A spraying drone carries two lift-out tanks of 11 L; design the tank. Datum: the aircraft's middle, at the well's rim where the tank rests.

- **Well:** half its opening runs through (0, 112.5), (72.6, 114.5), (103.5, 145.4), (103.5, 240.6), (70.7, 274.4) and (0, 281.5). Its rim rises 1° to each side from the middle plane.
- **Above the rim:** neighbours stand at y = 86, along a line from (±144, 92) to (±178, 217), and, up to 57 mm above the rim, along a line through (0, 324), (±66, 303), (±97, 282) and (±173, 225).
- **Height:** from 300 mm below the rim to 230 mm above it.
- **Outlet:** at (0, 198), pointing down, 32 mm across, with two turns of thread, pitch 4 mm, 1.5 mm deep.
- **Filler cap:** 88 mm neck; thread pitch 5 mm, 2 mm deep.
- **Feet:** four, 37 mm high, join the floor and must keep the outlet's cap, 6 mm deep, off the ground.

One hand lifts it full. It must drain completely. Pesticides, sun. 6,000 a year.

Blow moulding makes the closed shell, its hollow handle and both necks in one piece. HDPE resists pesticides but turns brittle in the sun, so the grade must hold a UV stabiliser. The wall is 3.5 mm.

A wide shoulder rests on the rim. The lower part hangs through the well with 1.5 mm clearance a side. The mould parts on the middle plane, so undersides rise 1° from it. Main edges are rounded to 10 mm, so the wall thins less there.

A funnel, about 92 mm across, slopes about 27° to the outlet. The floor round it falls 1° toward the middle plane and 1° along it toward the funnel; level along that plane, it would keep a film until the tank is tilted. The shoulder's two ends fall 1° along it too. Their slope starts 1.5 mm outside the well's opening, so that the tank still sits on the rim. The outlet's rim ends 26 mm below the floor's lowest point; with its cap that makes 32 mm. One foot stands square on each of the floor's four slopes, about 2 mm higher, so the feet's 37 mm keep the cap nearly 3 mm off the ground. A shallow flute stiffens each lower side.

The filler, with an 81 mm bore, leans 10° outward and takes the outer part of the roof. The handle therefore sits about 40 mm inward of the tank's middle. One hand can lift a full tank, but it hangs askew and needs the other to steady it. There are 31 mm under the bar for fingers, and 90 mm between the posts, which four gloved fingers need; thick posts set closer would leave only 68 mm under the bar and 57 mm at the roof. The bar is therefore 17 mm thick, and the posts about 20 mm at the roof. The outer post stands about 8 mm from a 100 mm filler cap, too close for fingers, so the cap is gripped at its other sides.

The part in CadQuery (millimetres):

```python
"""Tank. The origin is the aircraft's middle, 53 mm below the well's rim; z points up and y toward the tank's outer end."""

import math
import cadquery as cq

DRAFT = 1.0
WELL_GAP = 1.5
TANK_WALL, TANK_EDGE = 3.5, 10
TANK_SEAT, TANK_FLOOR, TANK_TOP, TANK_BACK = 53, -167, 153, 91
FLOOR_LOW_Y = 195  # the floor's four slopes meet here, within the funnel
SHOULDER_ENDS = [(111, -1), (283, 1)]  # where each end starts to rise, 1.5 mm outside the well's opening, and which way
TANK_PLAN = [(0, TANK_BACK), (142, 94), (176, 216), (66, 297), (0, 319)]
TANK_LOW_PLAN = [(0, 114), (72, 116), (102, 146), (102, 240), (70, 273), (0, 280)]
TANK_ROOF = [
    [(0, 100, TANK_TOP), (0, 240, TANK_TOP), (66, 100, 150)],
    [(66, 100, 150), (66, 230, 148), (142, 100, 137)],
    [(124, 110, 140), (142, 94, 133), (176, 216, 117)],
    [(174, 217, 112), (66, 297, 108), (56, 240, 148)],
    [(66, 297, 108), (0, 319, 105), (0, 268, 150)],
]
TANK_SCOOP, SCOOP_DEPTH = [(110, 262, 116), (117, 156, 139), (152, 136, 127)], 3
TANK_RIDGE = [(20, 215, 157), (62, 231, 150.5), (58, 238, 150.5), (17, 222, 157)]
FLUTE_Y, FLUTE_R, FLUTE_DEPTH, FLUTE_TOP = 193, 60, 3.5, 30
HANDLE_PATH, HANDLE_SIZE, HANDLE_BEND, HANDLE_BLEND = [(103.5, 160), (103.5, 192.5), (211, 192.5), (212.5, 160)], (29, 17), 14, 3
HANDLE_POSTS = [((92.5, 113.5), (98, 111)), ((203, 224), (204.5, 217))]  # their reach in y at foot and head; 90 mm between them for gloved fingers
CAP_TOP = (0, 281, 176)
CAP_TILT = 10
NECK_D, NECK_RIM, NECK_FOOT, NECK_BLEND = 88, -4.6, -85, 16
NECK_PITCH, OUTLET_PITCH = 5, 4
NECK_THREAD = (NECK_D, 2, NECK_PITCH, -19, 0.4)  # diameter, depth, pitch, height at 0 degrees, and the cap's play a side
THREAD_TURNS = 2
THREAD_FLAT = 1.4
THREAD_FLANK = 15
OUTLET_Y, OUTLET_D, OUTLET_RIM, SUMP_FLOOR, SUMP_D = 198, 32, -193, -181, 96
OUTLET_THREAD = (OUTLET_D, 1.5, OUTLET_PITCH, 0.8, 0.3)


def tan(angle):
    return math.tan(math.radians(angle))


def sin(angle):
    return math.sin(math.radians(angle))


def cos(angle):
    return math.cos(math.radians(angle))


def whole(half):
    """An outline from its half at +x."""
    return [*half, *[(-x, y) for x, y in reversed(half) if x]]


def facet(a, b, c, inside):
    """The plane through three corners, facing away from a point inside."""
    a, b, c, inside = (cq.Vector(*p) for p in (a, b, c, inside))
    normal = (b - a).cross(c - a)
    return cq.Plane(origin=a, normal=normal if normal.dot(a - inside) > 0 else -normal)


def paired(planes):
    flip = lambda v: cq.Vector(-v.x, v.y, v.z)
    return [*planes, *(cq.Plane(origin=flip(p.origin), normal=flip(p.zDir)) for p in planes)]


def trimmed(body, plane, offset=0):
    """The body without what lies beyond the plane, moved along its normal by the offset."""
    return body.cut(cq.Workplane(plane).workplane(offset=offset).rect(4000, 4000).extrude(4000))


def faceted(planes, inset=0, r=0):
    """The solid inside the planes, less an inset, with its edges rounded to r less the inset."""
    body = cq.Workplane("XY").box(1000, 1000, 1000)
    for plane in planes:
        body = trimmed(body, plane, -(r or inset))
    if not r:
        return body
    shells = body.solids().val().shell([], r - inset).Shells()
    outer = max(shells, key=lambda s: s.BoundingBox().DiagonalLength)
    return cq.Workplane(obj=cq.Solid.makeSolid(outer))


def joined(body, other, blend):
    """The two bodies as one, with the edges where they meet rounded."""
    old = cq.Compound.makeCompound([*body.edges().vals(), *other.edges().vals()])
    is_new = lambda e: old.distance(cq.Vertex.makeVertex(*e.positionAt(0.5).toTuple())) > 1e-3
    return body.union(other).edges().filter(is_new).fillet(blend)


def helix_turn(section, pitch, z, start=0, arc=360):
    """An arc of a right-handed thread; its section of (radius, height) stands at z where the angle is 0."""
    z += pitch * start / 360
    path = cq.Wire.makeHelix(pitch, pitch * arc / 360, section[0][0], cq.Vector(0, 0, z))
    turn = cq.Workplane("XZ").polyline([(r, z + h) for r, h in section]).close().sweep(path, isFrenet=True)
    return turn.rotate((0, 0, 0), (0, 0, 1), start)


def vee(r_tip, r_base, flat, flank=30):
    half = flat / 2 + abs(r_base - r_tip) * tan(flank)
    return [(r_tip, -flat / 2), (r_base, -half), (r_base, half), (r_tip, flat / 2)]


def teeth(r_tip, r_base, flat, pitch, turns, flank=30):
    """The section of several turns of a thread, with the roots between them."""
    tip, base, other_base, other_tip = vee(r_tip, r_base, flat, flank)
    return [(r, h + k * pitch) for k in range(turns) for r, h in (base, tip, other_tip, other_base)]


CAP_PLACE = cq.Location(cq.Vector(*CAP_TOP), cq.Vector(1, 0, 0), -CAP_TILT)


def tank_underside(z, y=0, way=0):
    """An underside of the tank's half at +x; it rises from the mould's parting by the draft, and as much from y on toward +y or -y."""
    return cq.Plane(origin=(0, y, z), normal=(sin(DRAFT), way * sin(DRAFT), -cos(DRAFT)))


def tank_floor():
    """The floor's two slopes at +x, which also fall along the parting, so that the tank drains."""
    return [tank_underside(TANK_FLOOR, FLOOR_LOW_Y, way) for way in (1, -1)]


def tank_shoulder():
    """The shoulder's underside at +x: level along the parting where it rests on the rim, with ends that drain."""
    return [tank_underside(TANK_SEAT), *(tank_underside(TANK_SEAT, y, way) for y, way in SHOULDER_ENDS)]


def tank_sides(half):
    return paired([facet((*a, 0), (*b, 0), (*a, 1), (0, OUTLET_Y, 0)) for a, b in zip(half, half[1:])])


def tank_roof():
    return [facet(*three, (0, OUTLET_Y, 80)) for three in TANK_ROOF]


def tank_handle(inset):
    w, h = HANDLE_SIZE[0] / 2 - inset, HANDLE_SIZE[1] / 2 - inset
    path = cq.Wire.makePolygon([cq.Vector(0, y, z) for y, z in HANDLE_PATH]).fillet(HANDLE_BEND)
    y0, z0 = HANDLE_PATH[0]
    outline = whole([(0, -h), (w, 0.6 - h), (w, h - 0.6), (0, h)])
    section = cq.Wire.makePolygon([cq.Vector(x, y0 + y, z0) for x, y in outline], close=True)
    section = section.fillet2D(7 - inset, [v for v in section.Vertices() if abs(v.X) > 1])
    return cq.Workplane(obj=cq.Solid.sweep(section, [], path))


def handle_post(foot, head, inset):
    low, high, inside = TANK_TOP - 8, HANDLE_PATH[1][1] - 5, (0, sum(head) / 2, TANK_TOP)
    ends = [facet((0, foot[k], low), (30, foot[k] + 0.8 - 1.6 * k, low), (0, head[k], high), inside) for k in (0, 1)]
    side = facet((30, 0, low), (30, 300, low), (10, 0, high), inside)
    top = cq.Plane(origin=(0, 0, high + 4), normal=(0, 0, 1))
    bottom = cq.Plane(origin=(0, 0, low - 8), normal=(0, 0, -1))
    return faceted([*paired([*ends, side]), top, bottom], inset, 5)


def banks(corners, rise):
    """Planes through the edges of a path that face to its right and, by the rise, upward."""
    corners = [cq.Vector(*c) for c in corners]
    planes = []
    for a, b in zip(corners, corners[1:]):
        right = (b - a).cross(cq.Vector(0, 0, 1))
        planes.append(cq.Plane(origin=a, normal=right.normalized() + right.cross(b - a).normalized() * rise))
    return planes


def tank_scoop(inset):
    """The sunk panel on each side of the shoulder."""
    top = cq.Plane(origin=(0, 0, 200), normal=(0, 0, 1))
    bottom = cq.Plane(origin=(0, 0, 104), normal=(0, 0, -1))
    field = faceted([*banks(TANK_SCOOP, -0.85), top, bottom], -inset)
    return field.cut(faceted(tank_roof()[1:4], inset + SCOOP_DEPTH))


def tank_flute(inset):
    """The hollow that stiffens each side of the lower part; it runs out in a slope under the shoulder."""
    side = TANK_LOW_PLAN[2][0]
    flute = (
        cq.Workplane("XY", origin=(side + FLUTE_R - FLUTE_DEPTH, FLUTE_Y, SUMP_FLOOR))
        .circle(FLUTE_R + inset)
        .extrude(TANK_SEAT - 5 - SUMP_FLOOR)
    )
    return trimmed(flute, cq.Plane(origin=(side, 0, FLUTE_TOP), normal=(-1, 0, 1)), inset)


def tank_ridge(inset):
    """One arm of the V that runs from the handle round the filler."""
    bottom = cq.Plane(origin=(0, 0, TANK_TOP - 18), normal=(0, 0, -1))
    return faceted([facet(*TANK_RIDGE[:3], (0, OUTLET_Y, 0)), *banks([*TANK_RIDGE, TANK_RIDGE[0]], 0.85), bottom], inset)


def tank_skin(inset=0, past=0):
    """The tank's outside or, with the wall as inset, the room for the liquid; the necks run on by past."""
    body = faceted([*tank_sides(TANK_PLAN), *paired([*tank_roof(), *tank_shoulder()])], inset, TANK_EDGE)

    low_top = cq.Plane(origin=(0, 0, TANK_SEAT + 30), normal=(0, 0, 1))
    low = faceted([*tank_sides(TANK_LOW_PLAN), *paired(tank_floor()), low_top], inset, TANK_EDGE)
    body = joined(body, low, WELL_GAP + inset)

    neck = (
        cq.Workplane(cq.Plane(CAP_PLACE))
        .workplane(offset=NECK_FOOT)
        .circle(NECK_D / 2 - inset)
        .extrude(NECK_RIM + past - NECK_FOOT)
    )
    body = joined(body, neck, NECK_BLEND + inset)

    # The posts' feet are blended outside only: inside they stay sharp, and the wall is thicker there
    for foot, head in HANDLE_POSTS:
        post = handle_post(foot, head, inset)
        body = body.union(post) if inset else joined(body, post, HANDLE_BLEND)

    for hollow in (tank_scoop(inset), tank_flute(inset)):
        body = body.cut(hollow).cut(hollow.mirror("YZ"))

    slope = (TANK_FLOOR + 2 - SUMP_FLOOR) / ((SUMP_D - OUTLET_D) / 2)
    funnel = lambda r: (r, SUMP_FLOOR + slope * (r - OUTLET_D / 2) + inset * math.hypot(1, slope))
    sump = (
        cq.Workplane("XZ", origin=(0, OUTLET_Y, 0))
        .polyline([funnel(0), funnel(SUMP_D / 2 + 5), (0, funnel(SUMP_D / 2 + 5)[1])])
        .close()
        .revolve(360, (0, 0, 0), (0, 1, 0))
    )
    ridge = tank_ridge(inset)
    body = body.union(tank_handle(inset)).union(ridge).union(ridge.mirror("YZ")).union(sump)

    outlet = (
        cq.Workplane("XY", origin=(0, OUTLET_Y, TANK_FLOOR))
        .circle(OUTLET_D / 2 - inset)
        .extrude(OUTLET_RIM - past - TANK_FLOOR)
    )
    return joined(body, outlet, 1 + inset)


def tank_threads():
    """On neck and outlet, two full turns; each side of them runs out in ramps at the mould's parting."""
    sides = []
    outlet_place = cq.Location(cq.Vector(0, OUTLET_Y, OUTLET_RIM))
    for place, (d, depth, pitch, z, _) in ((CAP_PLACE, NECK_THREAD), (outlet_place, OUTLET_THREAD)):
        r, turns = d / 2, teeth(d / 2 + depth, d / 2 + 0.1, THREAD_FLAT, pitch, THREAD_TURNS, THREAD_FLANK)
        section = [(r - 0.5, turns[0][1]), *turns, (r - 0.5, turns[-1][1])]
        outline = whole([(0, 0.2 - r), (d, 0.2 - r + d * tan(2)), (d, r - 0.2 - d * tan(2)), (0, r - 0.2)])
        ramps = cq.Workplane("XY", origin=(0, 0, -30)).polyline(outline).close().extrude(60)
        for start in (92, 272):
            sides.append(helix_turn(section, pitch, z, start, 176).intersect(ramps).val().moved(place))
    return sides


def make_tank():
    tank = tank_skin().cut(tank_skin(TANK_WALL, past=1))
    for thread in tank_threads():
        tank = tank.union(cq.Workplane(obj=thread))
    return tank


result = make_tank()
```
